- Suction cup that lifts phones and batteries in a drop tester; one cup holds the whole specimen.
- Specimen: 2 kg, on a flat patch 35 mm across. Load 22 N, straight off the cup, sideways along its face, or at 45° between the two; take friction as 0.5.
- Vacuum: -80 to -85 kPa.
- Datum: flat seat of the metal adapter. From it rises a 6 mm stem, 8 mm long, then an 8 mm barb, 2.5 mm long, with a 2.5 mm air hole.
- A metal ring, 12.6 mm bore, squeezes the cup from 2 to 5.7 mm above the seat.
- 10 to 35 °C, indoors. Yearly need: 180.

Sideways, 22 N needs 44 N of suction at a friction of 0.5. At 45° the load is 15.6 N off the cup and 15.6 N along it, which needs 15.6 + 31.1 = 46.7 N. A cup 28 mm across would seal on 26.4 mm, or 547 mm². That would give 46.5 N at -85 kPa and 43.8 N at -80 kPa: nothing to spare sideways, and up to 2.9 N short at 45°, where a full 2 kg may slip.

So the cup is 32 mm across (`CUP_D`). It seals on 30.4 mm, or 726 mm², and pulls 58 N at -80 kPa, 1.24 times what the 45° load needs. Pressed flat it spreads to about 33 mm, still within the patch. The usual factor of 2 stays out of reach: sideways it takes 88 N, and even the whole 35 mm patch gives only 77 N. So nobody may reach under a hanging specimen.

It is moulded in NBR, 15 mm high. The outside only widens towards the lip and the inside only narrows towards the seat, so the mould opens along the axis with no undercut.

The 5.8 mm bore grips the 6 mm stem and opens to 8 mm above it, which makes a step for the barb to hold. The neck is 13 mm, so the ring squeezes it by 0.4 mm. The dish is 3.5 mm deep and ends 1 mm beyond the barb, and the lip thins to 0.8 mm to follow the surface.

The model, in build123d:

```python
"""Cup."""

from functools import cache
from build123d import *

SHANK_L = 8
BARB = 8
CUP_D, CUP_H, CUP_NECK, CUP_NECK_L, CUP_LIP = 32, 15, 13, 9, 0.8
CUP_BORE, CUP_DISH = 5.8, 3.5


@cache
def make_cup():
    shoulder, rim = (CUP_NECK / 2, CUP_NECK_L), (CUP_D / 2, CUP_H - CUP_LIP)
    with BuildPart() as cup:
        with BuildSketch(Plane.XZ):
            with BuildLine():
                Polyline(rim, (CUP_D / 2, CUP_H), (CUP_D / 2 - CUP_LIP, CUP_H), (BARB / 2, CUP_H - CUP_DISH), (BARB / 2, SHANK_L), (CUP_BORE / 2, SHANK_L),
                         (CUP_BORE / 2, 0), (CUP_NECK / 2 - 1, 0), (CUP_NECK / 2, 1), shoulder)
                RadiusArc(shoulder, rim, -CUP_D)
            make_face()
        revolve(axis=Axis.Z)
    return cup.part


result = make_cup()
```
